- One of two equal plates that join the rear of a large air cylinder to its swivel shaft.
- Datum: the shaft's axis at u = 0, u toward the cylinder.
- Shaft: 34.93 across, runs through both plates and is fixed in them.
- Cross tube: 60 across, at u = 152, ties the plates together and is fixed in both.
- Cylinder flange: 140 × 90 plate, its near face at u = 205.5; the plate's end stands square on it, across the 90 side.
- The plates stand 44 apart, inside to inside.
- Load: 20.4 kN of thrust at 8 bar, shared by the two plates. The cylinder swings as it works.
- Room behind the shaft: 45.
- 40 a year.

Each plate takes 10.2 kN, straight from the flange to the shaft. A flat laser-cut plate in S355, 9.53 thick, does that without bends or machining, and it welds to shaft, tube and flange.

It widens from 69 at the shaft to 84 at the flange. That leaves 3 mm at each edge of the 90 flange for the weld, and steel beside the 60 mm tube. There the plate is 80 wide less a 60.4 hole: 19.6 × 9.53 = 187 mm², or 54 MPa even if the tube carried nothing. At the shaft it is 32 MPa.

Both holes are cut 0.2 to 0.4 mm over the pieces that pass through them, enough to slide the parts together before welding. The end behind the shaft is rounded at 32 and reaches 34 back, inside the room given. The plate has no left or right, so one shape serves both sides.

The part in build123d (millimetres):

```python
"""Clevis plate."""

from build123d import *

T10 = 9.53
TRUNNION_D = 34.93
BARREL_START = 235
CAP_T = 20
CAP_START = BARREL_START - CAP_T
CLEVIS_BOSS_AT = 152
CLEVIS_BOSS_D = 60


def outline(corners):
    """A sketch through corners (x, y) or (x, y, radius)."""
    turn = sum(a[0] * b[1] - a[1] * b[0] for a, b in zip(corners, corners[1:] + corners[:1]))
    with BuildSketch() as sketch:
        Polygon(*[c[:2] for c in (corners if turn > 0 else corners[::-1])], align=None)
        for x, y, radius in (c for c in corners if len(c) == 3):
            fillet(sketch.vertices().sort_by_distance((x, y, 0))[0], radius)
    return sketch.sketch


with BuildPart() as plate:
    extrude(outline([(-34, -33, 32), (CAP_START - T10, -42), (CAP_START - T10, 42), (-34, 33, 32)]), T10)
    Hole(TRUNNION_D / 2 + 0.1)
    with Locations((CLEVIS_BOSS_AT, 0)):
        Hole(CLEVIS_BOSS_D / 2 + 0.2)

result = plate.part
```
